- Lower guide of a lifting lamp panel. It closes the end of the panel's hollow side member and slides on a fixed post.
- Datum: the post's axis, level with the member's lower end.
- The post is aluminium, 35 mm square, with its corners rounded to 3 mm. The two posts' spacing can be a millimetre out along the panel; across it they are true.
- The member is a tube 50 × 70 mm with 3 mm walls. Its middle lies 10 mm from the post's axis, away from the lamps.
- M4 screws come through both 50 mm-apart walls, 32 mm from the axis on that same side and 11 mm up.
- At full lift, another guide on the post begins 20 mm above the member's end. Below that end, 85 mm are free.
- 350 mm of travel at 20 mm/s, with about 50 N sideways. No grease near plants.
- 60 robots a year, two each.

Dry sliding on aluminium points to acetal, milled from both ends.

The upper 18 mm plug the member with 0.2 mm of play a side, and stop 2 mm short of the other guide at full lift. Below, a shoulder 2 mm larger all round meets the member's end, and the block runs on for another 30 mm. That gives 48 mm of guidance on the post.

The opening is 35.4 mm across the panel, where the fit must be close, and 37 mm along it, where it takes up the error in the posts' spacing.

Because the post sits off centre, one side of the plug is only 3.3 mm thick and the other 23 mm. The thick side takes two 5 mm holes, for M4 threaded inserts 8 mm long, since bare acetal would wear under screws that are undone for service. All end edges are chamfered by 1 mm.

The part in CadQuery (millimetres):

```python
"""Panel foot. It plugs the stile up to its shoulder and runs on the post; the origin lies on the post's axis, level with the stile's end."""

import math
import cadquery as cq

SIDES = (-1, 1)
DRILL_POINT = 118
TUBE_R = 4
POST_Y = 195
POST = 35
POST_R = 3
PANEL_L = 480
STILE = (50, 70)
PANEL_WALL = 3
STILE_Y = (PANEL_L - STILE[1]) / 2
STILE_SCREW_Y = 227
FOOT_SCREW_Z = 11
FOOT_OUT = 30
FOOT_IN = 18
FOOT_SHOULDER = 2
FOOT_INSERT = (5, 8)
GLIDE_CHAMFER = 1
GLIDE_PLAY, TUBE_PLAY = (0.4, 2), 0.4  # across, and along the robot, where it takes up the welded spacing of the posts; on or in a drawn tube
FOOT = [size - 2 * PANEL_WALL - TUBE_PLAY for size in STILE]


def blind(d, depth, beyond, at, side):
    """A blind hole into the face that looks along x to the given side; the drill runs on beyond it."""
    end = depth + beyond
    tip = end + d / 2 / math.tan(math.radians(DRILL_POINT / 2))
    return (
        cq.Workplane("XY", origin=at)
        .polyline([(0, 0), (0, d / 2), (-side * end, d / 2), (-side * tip, 0)])
        .close()
        .revolve(360, (0, 0), (1, 0))
    )


(w, length), middle = FOOT, (0, STILE_Y - POST_Y)
plug = (
    cq.Workplane("XY")
    .center(*middle)
    .rect(w, length)
    .extrude(FOOT_IN)
    .edges("|Z")
    .fillet(POST_R)
)
shoulder = (
    cq.Workplane("XY")
    .center(*middle)
    .rect(w + 2 * FOOT_SHOULDER, length + 2 * FOOT_SHOULDER)
    .extrude(-FOOT_OUT)
    .edges("|Z")
    .fillet(TUBE_R)
)
glide = (
    cq.Workplane("XY")
    .rect(POST + GLIDE_PLAY[0], POST + GLIDE_PLAY[1])
    .extrude(FOOT_IN + FOOT_OUT, both=True)
    .edges("|Z")
    .fillet(POST_R)
)
foot = plug.union(shoulder).cut(glide)
foot = foot.faces("<Z or >Z").edges().chamfer(GLIDE_CHAMFER)
for s in SIDES:
    foot = foot.cut(blind(*FOOT_INSERT, 2, (s * w / 2, STILE_SCREW_Y - POST_Y, FOOT_SCREW_Z), s))

result = foot
```
